An angle sensor reads the top end of a wrist spindle on a robot arm. The spindle's nut is in the way, so the sensor has to stand above it.

Heights are from the flat top of the actuator below.
- Actuator: two M4 threads, 10 mm deep, on opposite sides, 54 mm apart.
- Inside: a disc spring 40 mm across, with a nut on it up to 12 mm high. The spindle's 12 mm end reaches up to 38, and must go 16 mm into the sensor.
- Sensor: flat foot ring, 42 inside and 66 outside, with two holes that match the threads. One pair of M4 × 30 screws holds everything; the foot takes 1 mm of them.
- Load: the sensor's own weight, under half a kilogram, and the pull of its lead.
- The sensor must stay square to the spindle.
- 25 a year.

The spindle's end stands at 38 and must enter the sensor by 16, so the sensor's foot belongs at 22 mm. That also clears the nut by 10.

A ring supports the foot all round and keeps it square, where two loose pillars could lean. It is turned from 6061 aluminium, which is light at the end of an arm and needs no plating. Both faces are cut parallel.

The outside is 66 mm, flush with the sensor. The bore is 44, which passes the disc spring with 2 mm to spare on each side. That leaves an 11 mm wall, and the two 4.5 mm holes run down near its middle. An M4 × 30 screw goes through 1 + 22 mm and has 7 mm left for the thread below. Edges are broken by 0.5 mm.

The model, in CadQuery:

```python
"""Sensor spacer."""

import cadquery as cq

SENSOR_D = 66
SENSOR_SCREWS = [(27, 0), (-27, 0)]
TURN_CUP_H = 22
CLEAR = {3: 3.4, 4: 4.5, 5: 5.5, 6: 6.6, 8: 9, 10: 11, 12: 13.5, 16: 17.5}


def ring(bore, d, length, edge=0.5):
    return (
        cq.Workplane("XY")
        .circle(d / 2)
        .circle(bore / 2)
        .extrude(length)
        .edges("%CIRCLE")
        .chamfer(edge)
    )


def make_sensor_spacer():
    """Lifts the turn resolver over the spindle's nut."""
    return (
        ring(44, SENSOR_D, TURN_CUP_H)
        .faces(">Z")
        .workplane()
        .pushPoints(SENSOR_SCREWS)
        .hole(CLEAR[4])
    )


result = make_sensor_spacer()
```
